When a robot overruns its turn, a slider drives into a sacrificial steel tube, 38 mm outside with a 3 mm wall, which folds at about 100 kN. Both ends of each tube need a piece that centres it and passes the load on; with two tubes a robot that makes 6,000 a year. Everything lies on one axis, round an 8 mm rod, in a channel 50.5 mm wide with its floor 24 mm below the axis and its cover 25 mm above. The outer piece bears on the channel's end wall, whose upright corners have 10 mm radii. The inner one carries a rubber ring 15 mm thick, seats a spring of 12 mm outside diameter, and finally meets the slider's face, which has a 13 mm hole.

One turned shape can do both jobs if its boss suits both the end wall and the slider. Between the corner radii the wall is flat for 30.5 mm, so the boss is 30 mm across, and 10 long to bring the wider flange clear of the radii. On the slider's side the same boss stands inside the rubber ring and leaves 5 mm of it proud. Its end also seats the spring.

The flange is 46 mm by 6: it carries the whole tube end and clears the floor by 1 mm. A spigot of 31.7 mm, 4 long, centres the 32 mm tube bore without reaching far into the length that folds. The hole is 8.2 mm for the rod.

At 100 kN the boss presses on the slider with about 190 MPa, round the 13 mm hole and inside its chamfer. C45 bears that as supplied. The piece is blackened.

The part in OpenSCAD (millimetres):

```openscad
// Crush cap.

$fn = 96;

GUIDE_ROD = 8;
CRUSH_D = 38;
CRUSH_WALL = 3;
CRUSH_BOSS = [30, 10];
CRUSH_FLANGE = [46, 6];
CRUSH_SPIGOT = [CRUSH_D - 2 * CRUSH_WALL - 0.3, 4];
CRUSH_CAP_HIGH = CRUSH_FLANGE[1] + CRUSH_BOSS[1];
CRUSH_CAP_HOLE = GUIDE_ROD + 0.2;
CHAMFER = 0.5;

// corners (radius, height)
CRUSH_CAP = [
    [CRUSH_CAP_HOLE / 2, -CRUSH_SPIGOT[1]],
    [CRUSH_SPIGOT[0] / 2 - CHAMFER, -CRUSH_SPIGOT[1]],
    [CRUSH_SPIGOT[0] / 2, -CRUSH_SPIGOT[1] + CHAMFER],
    [CRUSH_SPIGOT[0] / 2, 0],
    [CRUSH_FLANGE[0] / 2, 0],
    [CRUSH_FLANGE[0] / 2, CRUSH_FLANGE[1]],
    [CRUSH_BOSS[0] / 2, CRUSH_FLANGE[1]],
    [CRUSH_BOSS[0] / 2, CRUSH_CAP_HIGH - CHAMFER],
    [CRUSH_BOSS[0] / 2 - CHAMFER, CRUSH_CAP_HIGH],
    [CRUSH_CAP_HOLE / 2, CRUSH_CAP_HIGH]
];

rotate_extrude()
    polygon(CRUSH_CAP);
```
